- Curved frame that carries the window of a lift-up machine hood. Operators look through it at the work, so the view should be wide.
- Datum: the horizontal axis about which the window curves, and the hood's centre line.
- Pane: 4 mm plastic, outer radius 680, about 2.5 kg, bonded on from outside. It needs a border at least 25 wide all round.
- Side cheeks: steel, inner faces 414 to each side, edges at radius 680, flush with the pane.
- Rear bar: steel, front face straight above the axis, from 670 to 680 high.
- Front fascia: a level steel lip 399.9 above the axis, flat from 534 to 547 in front of it.
- The bow is welded to all of these and ties them together.
- Loads: the pane, and the hood's twist when it is lifted at one corner.
- 300 hoods a year, one bow each; clean room.

I make the window frame from one sheet, with the opening cut out of it. Four separate strips would need welded corners exactly where the pane is bonded, and every seam would have to be ground to the curve.

It is 1.5 mm DC01, cut by laser, rolled, welded into the hood and then powder coated. The outside radius is 674 mm, which with 2 mm of adhesive and a 4 mm pane makes up the cheeks' 680. The adhesive must be about that thick, because the plastic expands more than the steel. A radius of 676 mm would allow for the pane alone, which would then stand 2 mm proud of the cheeks.

The arc spans about 54°. Its rear end butts on the bar's front face, and its front end stands on the flat of the fascia's lip, so both ends are located before welding. The width of 828 mm fills the space between the cheeks.

The border is 30 mm wide all round. That meets the adhesive's 25 mm with a little to spare for a pane that is cut slightly small, and leaves a view of 768 mm by about 570 mm along the curve. The welded frame also braces the hood against twist.

CAD program (FreeCAD, mm):

```python
"""Hood bow. The rolled frame under the pane.

X runs across the hood from its centre line, Y to the rear and Z up. The axis of the curve lies at Y 520, Z 900.
"""

import math
import FreeCAD as App
import Part
from FreeCAD import Vector


def polar(radius, angle, about=(0, 0)):
    return (about[0] + radius * math.cos(math.radians(angle)), about[1] + radius * math.sin(math.radians(angle)))


DARK_HALF = 420
PROUD = 30
HOOD_SEAM = 1097
CROWN = 1580
SHEET, SEAM = 1.5, 2
PILLAR_IN = DARK_HALF + 1
HOOD_R = 680
HOOD_CROWN_Y = 520
CHEEK_T = 4
PANE_T = 4
GLUE_T = 2  # lets the pane expand more than the steel
HOOD_RIM = 30
HOOD_CENTRE = (HOOD_CROWN_Y, CROWN - HOOD_R)
HOOD_SWEEP = math.degrees(math.acos(-(HOOD_CROWN_Y + PROUD) / HOOD_R))  # where the arc meets the fascia
FASCIA_Z = (HOOD_SEAM + SEAM, polar(HOOD_R, HOOD_SWEEP, HOOD_CENTRE)[1])
HOOD_GAP = 3
HOOD_IN = PILLAR_IN - HOOD_GAP - CHEEK_T


def prism(face, x):
    """A face in the YZ plane extruded along X to the width x, centred on the plane."""
    return face.translated(Vector(-x / 2, 0, 0)).extrude(Vector(x, 0, 0))


def hood_arc(outer, thick, start, end):
    def point(radius, angle):
        return Vector(0, *polar(radius, angle, HOOD_CENTRE))

    inner, middle = outer - thick, (start + end) / 2
    return Part.Face(Part.Wire([
        Part.Arc(point(outer, start), point(outer, middle), point(outer, end)).toShape(),
        Part.LineSegment(point(outer, end), point(inner, end)).toShape(),
        Part.Arc(point(inner, end), point(inner, middle), point(inner, start)).toShape(),
        Part.LineSegment(point(inner, start), point(outer, start)).toShape(),
    ]))


def hood_foot(radius):
    """The angle at which an arc of the hood stands on the fascia's top lip."""
    return 180 - math.degrees(math.asin((FASCIA_Z[1] - HOOD_CENTRE[1]) / radius))


seat, rim = HOOD_R - PANE_T - GLUE_T, math.degrees(HOOD_RIM / HOOD_R)
end = hood_foot(seat - SHEET)
bow = prism(hood_arc(seat, SHEET, 90, end), x=2 * HOOD_IN)
bow = bow.cut(prism(hood_arc(HOOD_R, 10, 90 + rim, end - rim), x=2 * (HOOD_IN - HOOD_RIM)))

result = bow
Part.show(result)
```
